One connector housing has to take cable cores from 28 to 31 mm across. This part fills the space between the core and the housing's leg, without air, at 125 kV impulse.

Heights are from the leg's lower end. The leg's bore is 42.5 mm from 18 mm up, and ends at a step at 103 mm. The core's insulation ends at 99 mm; the bare conductor, about 19 mm across, goes on into a crimped lug. A conductive EPDM cone takes up the lower end and continues your bore and outside. It flares at 27 degrees and is 36.7 mm across inside where it ends, at 38 mm. It must sit at this height on the core, whoever fits it, and stay there while the greased housing is pushed over with some 200 N.

Fitters slide it on by hand. Make 60,000 a year.

A stretched sleeve can cover the whole range of cores, so I use insulating EPDM, moulded over the conductive cone on one mandrel. The two cure together and leave no joint under the flare.

The bore is 26 mm and so grips even the 28 mm core. The outside is 42.7 mm, just 0.2 mm over the leg. The core does the rest: rubber keeps its volume, so a 28 mm core swells the sleeve to about 43.9 mm and a 31 mm core to 45.9. That is 1.4 to 3.4 mm tight in the leg, enough to press out air along the joint.

The sleeve ends at the step, at 103 mm. Its last 4 mm close to a 21 mm bore, which clears the conductor and butts on the end of the insulation. This lip sets the cone's height without measuring, and takes the push when the housing goes on. No parting line crosses the sealing faces.

The model, in build123d:

```python
"""Adapter."""

from math import radians, tan
from build123d import *

STRETCH = 2
LEAD_IN = 1 / tan(radians(30))  # length of a lead-in for each mm of its rise
HEIGHT = 201
ENTRY_D = 54
ENTRY_DEPTH = 8
LEG_BORE = 42.5
FUNNEL_END = ENTRY_DEPTH + LEAD_IN * (ENTRY_D - LEG_BORE) / 2
SEAT = -98
ADAPTER_D = LEG_BORE + 0.2  # the cable swells it, until it is 1.4 to 3.4 tight in the leg
ADAPTER_BORE, ADAPTER_LENGTH, LIP_BORE, LIP_T = 26, HEIGHT + SEAT, 21, 4
TAIL_D, TAIL_ROUND = ENTRY_D + STRETCH, 2
FLARE_END, FLARE_TIP = 38, 3
FLARE_ANGLE, FLARE_R = 27, 3  # the flare opens quickly, so that the wedge of rubber under it is short, and fills without a void


def profile(*corners, axis=Axis.Z):
    """A half section through corners (radius, along) or (radius, along, rounding)."""
    points = [c[:2] if axis == Axis.Z else c[1::-1] for c in corners]
    with BuildSketch() as outline:
        Polygon(*points, align=None)
        for point, corner in zip(points, corners):
            if corner[2:]:
                fillet(outline.vertices().sort_by_distance((*point, 0))[0], corner[2])
    return outline.sketch


def stress_cone_outline():
    """Lies on the cable's screen, and leaves the core at a tangent past its cut edge; the tapered tail presses on the outer screen."""
    r, bore, tail = ADAPTER_D / 2, ADAPTER_BORE / 2, TAIL_D / 2
    start = FLARE_END - (r - FLARE_TIP - bore) / tan(radians(FLARE_ANGLE))
    return [(bore, 0, TAIL_ROUND), (tail, 0, TAIL_ROUND), (tail, FUNNEL_END - LEAD_IN * (tail - r), 3), (r, FUNNEL_END, 5),
            (r, FLARE_END, 1.2), (r - FLARE_TIP, FLARE_END, 2), (bore, start, FLARE_R)]


def adapter_outline():
    """The lip in its nose butts on the end of the core's insulation: it places the cone, and holds it while the housing is pushed on."""
    r, bore, lip = ADAPTER_D / 2, ADAPTER_BORE / 2, ADAPTER_LENGTH - LIP_T
    return [(bore, ENTRY_DEPTH), (r, ENTRY_DEPTH), (r, ADAPTER_LENGTH, 2), (LIP_BORE / 2, ADAPTER_LENGTH, 0.5), (LIP_BORE / 2, lip, 0.5), (bore, lip, 0.5)]


with BuildPart() as adapter:
    with BuildSketch(Plane.XZ):
        add(profile(*adapter_outline()))
        add(profile(*stress_cone_outline()), mode=Mode.SUBTRACT)
    revolve(axis=Axis.Z)

result = adapter.part
```
